On one side of a vacuum pump's bracket, an opening to the coupling, which turns at 1,400 r/min, has to be closed by a removable part; 3,000 a year are needed. The bracket's side is a flat face 74 mm wide and 155 mm high with its edges broken by 0.5 mm, and from its lower pump-side corner the opening spans 7 to 68 mm across and 35 to 131 mm up, with M4 threads 37 mm across at heights of 13 and 142 mm. It carries no load beyond knocks, and its edges are deburred in a vibratory trough that bends anything longer than 150 times its thickness.

A flat plate is enough here, laser cut from DC01 sheet, tumbled and painted. It measures 73 × 154 mm, which is the flat left between the bracket's broken edges, so no edge overhangs the bracket. It laps the opening by at least 5.5 mm all round.

The trough sets the thickness. In 1 mm sheet the plate would be 154 times as long as it is thick, just over the limit. At 1.5 mm the ratio is 103, so it comes out flat.

Two 4.5 mm holes, 129 mm apart on the centreline, pass the M4 screws. Both lie outside the opening, where there is iron behind the plate.

The model, in build123d:

```python
"""Side cover.

The origin is the plate's centre, 37 mm across and 77.5 mm up from the bracket's lower pump-side corner.
The height runs along y, and the face at z = 0 lies on the bracket.
"""

from build123d import *

THICK = 1.5
FOOT_H = 11
RAIL_H = 18
BRACKET_L = 74
DECK = 184
SOLE = FOOT_H + RAIL_H
SIDE_SCREWS = [(BRACKET_L / 2, 42), (BRACKET_L / 2, 171)]
CUT = Mode.SUBTRACT

with BuildPart() as cover:
    with BuildSketch():
        RectangleRounded(BRACKET_L - 1, DECK - SOLE - 1, 1.5)
        with GridLocations(0, SIDE_SCREWS[1][1] - SIDE_SCREWS[0][1], 1, 2):
            Circle(2.25, mode=CUT)
    extrude(amount=THICK)  # stiff enough to be tumbled

result = cover.part
```
